A small sensor is clamped to a cylinder by one M3 screw, and this is the nut in the cylinder's groove. Zero is the cylinder's face, at the groove's middle.

The groove is 10.0 wide at the mouth, with lips 1.0 thick. Below them it widens at 45 degrees to 12.8, and its floor is at 3.2. The screw's axis is 2.5 to one side of the middle, and its end comes only 0.5 below the face. The sensor's case sits on the face; round the screw it has a pocket 6.4 along the groove, 5.2 across and 4.5 high. Its guide rails leave 6.4 along the groove.

The nut slides in from the groove's end and must not turn. The screw is tightened to 0.15 N m, about 250 N of pull. Coolant gets in. 5,000 a year.

The screw barely enters the groove, so the thread has to come up to meet it. A tongue 4.6 wide rises 4.0 above the face into the case's pocket and gives 4.5 of engaged thread.

Below, a neck 9.6 wide fits the 10.0 mouth and stops the nut turning. Flanks at 45 degrees widen it to 12.4 and bear under the lips. The foot ends 2.8 deep, 0.4 off the floor. The neck's top lies 0.5 below the face, so the screw pulls the nut against the lips before it can touch the case.

The section is the same along all 6 mm of length. It can therefore be pressed from powder along the groove's direction, and only the M3 hole is drilled and tapped afterwards. I choose stainless because plating would fail in the pores of sintered plain steel.

CAD program (CadQuery, mm):

```python
"""Slot nut."""

import cadquery as cq

SLOT_MOUTH = 10
SLOT_LIP = 1
SLOT_UNDERCUT = 1.4
M3 = 3
SLOT_NUT_L, SLOT_NUT_FOOT = 6, 0.6
SLOT_PLAY = 0.2  # each side of nut and rails
TONGUE_W = 4.6
TONGUE_H = 4
CLAMP_GAP = 0.5  # between nut and case, so that the screw draws the nut against the groove's lips
NECK = SLOT_MOUTH / 2 - SLOT_PLAY
SWITCH_Y = NECK - TONGUE_W / 2


def slot_nut_section():
    """In (y, z), with the screw at y = 0 and the body's face at z = 0: the flanks bear under the groove's lips, and the neck keeps it from turning."""
    tongue, under_lip = TONGUE_W / 2, SLOT_PLAY - SLOT_LIP
    root, toe = NECK + SLOT_UNDERCUT, under_lip - SLOT_UNDERCUT
    flank = [(root, toe - SLOT_NUT_FOOT), (root, toe), (NECK, under_lip)]
    top = [(SWITCH_Y + NECK, -CLAMP_GAP), (tongue, -CLAMP_GAP), (tongue, TONGUE_H), (-tongue, TONGUE_H)]
    return [(SWITCH_Y + y, z) for y, z in flank] + top + [(SWITCH_Y - y, z) for y, z in flank[::-1]]


nut = (
    cq.Workplane("YZ")
    .polyline(slot_nut_section())
    .close()
    .extrude(SLOT_NUT_L / 2, both=True)
    .faces(">Z")
    .workplane(origin=(0, 0, 0))
    .hole(M3)
)

result = nut
```
